Behind a robot's elbow, a cable bundle turns forward into the hollow forearm axis, and this cover encloses the turn against dust and splashes. Take as datum the point where that axis meets the housing's flat rear face: M5 threads lie 48 mm right and 50 up, 18 left and 56 up, 21 left and 74 down, and 50 right and 14 down. Ten lines enter from the right through a rubber insert for a 45 mm seat, centred 28 mm behind the face and 53 below the axis, its outer end 66 mm right; six leave on the left through one for a 32 mm seat, 36 behind and 4 below, its outer end 35 mm left. The harness is already plugged in at both ends when the cover goes on. A gasket 0.4 mm thick when squeezed lies between; 400 covers are needed a year.

Because the harness is finished first, closed holes are no use. Both cable openings are slots, round at the inner end and open to the joint face, so the cover slides over the inserts and squeezes them.

The shape is a deep shell, sand cast in A356 with 4.5 mm walls. Folded sheet would need several sealed seams, and 400 a year is few for a mould this deep. It is cast with the joint face up round a hung core, with 1.5° of draft on the left and right walls and at least 1.2° on the other two.

The cover is 97 mm wide. It is shallow at the top and about 74 mm deep at the bottom, where the thick bundle needs room to bend. Solid ribs run from the walls to the screws. Deep counterbores put the screw heads 11.6 mm from the joint, so M5 × 20 screws reach, instead of ones as long as the cover is deep. The joint face is milled flat for the gasket.

The part in CadQuery (millimetres):

```python
"""Rear cover. x points forward, y to the robot's left and z up.
The brief's datum, where the forearm axis meets the housing's rear face, lies at (80, 0, 200)."""

import math
import cadquery as cq

STOCK = 3  # the skimming cutter starts 1 mm above this; the casting has 2.4 mm to come off its joint face
DRAFT = 1.5
CLEARANCE = 5.5
COUNTERBORE = 9.5
GASKET = 0.5
SQUEEZED = 0.8  # what is left of a seal's thickness once it is fitted
GASKET_SEATED = SQUEEZED * GASKET
CLAMP_INSIDE = 45
CASE_BACK = 80
REAR_OUTLINE = [(CASE_BACK + 20, 114, 1), (CASE_BACK + 20, 277, 1), (70, 276, 12), (32, 234, 30), (12, 178, 30), (5, 116, 8)]
REAR_Y, REAR_WALL, SLEEVE_ENTRY, BRANCH_EXIT, BRANCH_D = (-64, 33), 4.5, (52, 147), (44, 196), 32
REAR_SCREWS, REAR_BOSS = [(-48, 250), (18, 256), (21, 126), (-50, 186)], 22
SCREW_GRIP, SCREW_SUNK = 12, 64


def rear_shell(inset):
    """The cover's outer form, drawn in by inset."""
    profile = cq.Workplane("XZ").polyline([(x, z) for x, z, _ in REAR_OUTLINE]).close()
    if inset:
        profile = profile.offset2D(-inset, "intersection")
    shell = profile.extrude(100, both=True)
    for x, z, radius in REAR_OUTLINE:
        corner = shell.edges("|Y").edges(cq.selectors.NearestToPointSelector((x, 0, z)))
        shell = corner.fillet(max(radius - inset, 1))

    # the sides narrow toward the rear by the draft
    front, rear = CASE_BACK + 2 + inset, -10
    right, left = REAR_Y[0] + inset, REAR_Y[1] - inset
    narrowing = (front - rear) * math.tan(math.radians(DRAFT))
    sides = (
        cq.Workplane("XY")
        .polyline([(front, right), (front, left), (rear, left - narrowing), (rear, right + narrowing)])
        .close()
        .extrude(400)
    )
    shell = shell.intersect(sides)
    if not inset:
        shell = shell.faces("<Y or >Y").edges().filter(lambda e: e.Center().x < CASE_BACK).fillet(6)
    return shell


def boss(size, centre):
    """A drafted rib with rounded corners, from the rear to beyond the joint face."""
    section = cq.Sketch().rect(*size).vertices().fillet(8)
    return cq.Workplane("YZ", origin=(0, *centre)).placeSketch(section).extrude(CASE_BACK + 10, taper=DRAFT)


def rear_cover_casting():
    cavity = rear_shell(REAR_WALL)
    for y, z in REAR_SCREWS:
        if (y, z) == REAR_SCREWS[2]:
            cavity = cavity.cut(boss((32, 32), (y + 5, z - 5)))
        else:
            cavity = cavity.cut(boss((2 * REAR_BOSS, REAR_BOSS), (y + math.copysign(REAR_BOSS / 2, y), z)))
    return rear_shell(0).cut(cavity)


def cable_slot(y, spot, d, depth):
    """Round at the spot, and open to the joint face, so that the cover goes over the finished harness."""
    long = CASE_BACK + 2 - spot[0] + d
    return (
        cq.Workplane("XZ", origin=(0, y, 0))
        .center(spot[0] + (long - d) / 2, spot[1])
        .slot2D(long, d)
        .extrude(depth)
    )


# joint face
joint_face = (
    cq.Workplane("YZ", origin=(CASE_BACK - GASKET_SEATED, 0, 0))
    .rect(1400, 1400)
    .extrude(STOCK + 1)
)

# rear cover screws
heads = CASE_BACK - SCREW_GRIP
counterbores = (
    cq.Workplane("YZ", origin=(heads - SCREW_SUNK, 0, 0))
    .pushPoints(REAR_SCREWS)
    .circle(COUNTERBORE / 2)
    .extrude(SCREW_SUNK)
)
screw_holes = (
    cq.Workplane("YZ", origin=(heads, 0, 0))
    .pushPoints(REAR_SCREWS)
    .circle(CLEARANCE / 2)
    .extrude(SCREW_GRIP)
)

sleeve_entry = cable_slot(REAR_Y[0] - 1, SLEEVE_ENTRY, CLAMP_INSIDE, -9)
branch_exit = cable_slot(REAR_Y[1] + 1, BRANCH_EXIT, BRANCH_D, 9)

result = (
    rear_cover_casting()
    .cut(joint_face)
    .cut(counterbores)
    .cut(screw_holes)
    .cut(sleeve_entry)
    .cut(branch_exit)
)
```
